A robot's hub motor turns about this fixed axle, which is held at one end only, in a fork leg. Along its axis from the tyre's middle, outboard positive, two 17 mm bore bearings sit at −31 to −21 and 20 to 30 mm, with a 0.6 mm wave washer to fit outboard of the first; the stator, bored 22 mm with a 6 mm keyway, sits at 2 to 14; the hub closes at 31; its shaft seal, at −46 to −41, runs on the axle; and the leg, from −68 to −53, has a 17 mm slot that ends 6.5 mm below the axis, where a flat bar is screwed up against the axle. A sill loads the tyre with 810 N up and 930 N back, the motor reacts with 16 N m, a 6 mm cable must reach the winding from the inboard end, and 200 are made a year.

Everything is round and in line, so it is turned, from 42CrMo4, then milled on one side.

- **Strength:** the two loads make 1,233 N, 53 mm from the leg: 65 N m. At the flat, with the bore, that gives about 160 MPa. Aluminium would have little left for fatigue; this steel, hardened and tempered, has several times that.
- **Steps:** the 17 mm journals are a sliding fit, so the washer can preload the bearings. Where the seal runs, the journal is ground to Ra 0.2 to 0.5 µm without spiral marks, which would pump past the lip. A 25 mm collar stops the stator at 2 mm, and its other shoulder, at −20.4, backs the washer. The stator's seat is 0.03 mm oversize, with a 3.5 mm deep keyseat.
- **Flat:** 7 mm below the axis. The bar then stands 0.5 mm off the leg and clamps the axle, and the flat takes the motor's torque.
- **Cable:** an 8 mm bore from the inboard end opens downwards through a slot at −19 to 0.

It ends at 29.5, inside the hub, and is blackened.

The part in FreeCAD (millimetres):

```python
"""Axle. z runs outboard from the tyre's middle, y is up."""

import math

import FreeCAD as App
import Part
from FreeCAD import Vector

WHEEL_BEARING = (17, 35, 10, 22.8)
LEAD_IN = 0.5
PRESS = 0.03
END_PLAY = 0.1
ON_AXLE = -0.01  # g6: the wheel bearings' inner rings stand still, and slide
WAVE_WASHER = (17.2, 24, 0.25, 0.6)  # bore, outside, sheet, fitted height; 1.7 high when free
DRUM_FLOOR = -21
STATOR_SEAT = 22
STATOR_HUB = (2, 14)
KEY_W = 6
KEY_L = 14
KEY_Z = 10
KEY_FLOOR = 7.5
LID_FACE = 20
AXLE_END, AXLE_COLLAR, AXLE_BORE, AXLE_BORE_END, AXLE_FLAT, AXLE_SLOT = -71, 25, 8, -4, 7, (-19, 0)
BRAKE_Z = (-53, -34)
LEG_T = 15
LEG_Y = (BRAKE_Z[0] - LEG_T, BRAKE_Z[0])


def block(x, y, z):
    """A box between three pairs of limits."""
    return Part.makeBox(x[1] - x[0], y[1] - y[0], z[1] - z[0], Vector(x[0], y[0], z[0]))


def turned(profile):
    """Revolves a list of (radius, z) about z."""
    points = [Vector(r, 0, z) for r, z in profile]
    section = Part.Face(Part.makePolygon(points + points[:1]))
    return section.revolve(Vector(0, 0, 0), Vector(0, 0, 1), 360)


def slot(z, width, y, depth):
    """A round-ended slot along z between two limits, from y down along -y."""
    r = width / 2
    low, high = z[0] + r, z[1] - r
    wire = Part.Wire([
        Part.LineSegment(Vector(r, y, low), Vector(r, y, high)).toShape(),
        Part.Arc(Vector(r, y, high), Vector(0, y, z[1]), Vector(-r, y, high)).toShape(),
        Part.LineSegment(Vector(-r, y, high), Vector(-r, y, low)).toShape(),
        Part.Arc(Vector(-r, y, low), Vector(0, y, z[0]), Vector(r, y, low)).toShape(),
    ])
    return Part.Face(wire).extrude(Vector(0, -depth, 0))


def axle_profile():
    """From the inboard end and from the outboard end, each up to the collar."""
    journal, seat, collar, tip = (WHEEL_BEARING[0] + ON_AXLE) / 2, (STATOR_SEAT + PRESS) / 2, AXLE_COLLAR / 2, LID_FACE + WHEEL_BEARING[2] - LEAD_IN
    shoulder = DRUM_FLOOR + WAVE_WASHER[3]  # the wave washer lies between it and the inboard bearing
    inboard = [(journal - LEAD_IN, AXLE_END), (journal, AXLE_END + 1), (journal, shoulder), (collar - 0.3, shoulder), (collar, shoulder + 0.3)]
    outboard = [(journal - LEAD_IN, tip), (journal, tip - 1), (journal, LID_FACE), (seat - LEAD_IN, LID_FACE), (seat, LID_FACE - 1.5), (seat, STATOR_HUB[0]), (collar, STATOR_HUB[0])]
    return inboard, outboard


inboard, outboard = axle_profile()
bore = AXLE_BORE / 2
axle = turned([(0, AXLE_BORE_END + bore * math.tan(math.radians(20))), (bore, AXLE_BORE_END), (bore, AXLE_END + 1), (bore + 1, AXLE_END), *inboard, *outboard[::-1], (0, outboard[0][1])])
axle = axle.cut(block((-AXLE_COLLAR, AXLE_COLLAR), (-AXLE_COLLAR, -AXLE_FLAT), (LEG_Y[0] - END_PLAY, LEG_Y[1] + END_PLAY)))  # the bar under the leg lies in this flat
axle = axle.cut(slot(AXLE_SLOT, AXLE_BORE, 0, AXLE_COLLAR))  # the cable's way out to the winding
axle = axle.cut(slot((KEY_Z - KEY_L / 2, KEY_Z + KEY_L / 2), KEY_W, -KEY_FLOOR, KEY_W))

result = axle.removeSplitter()
Part.show(result)
```
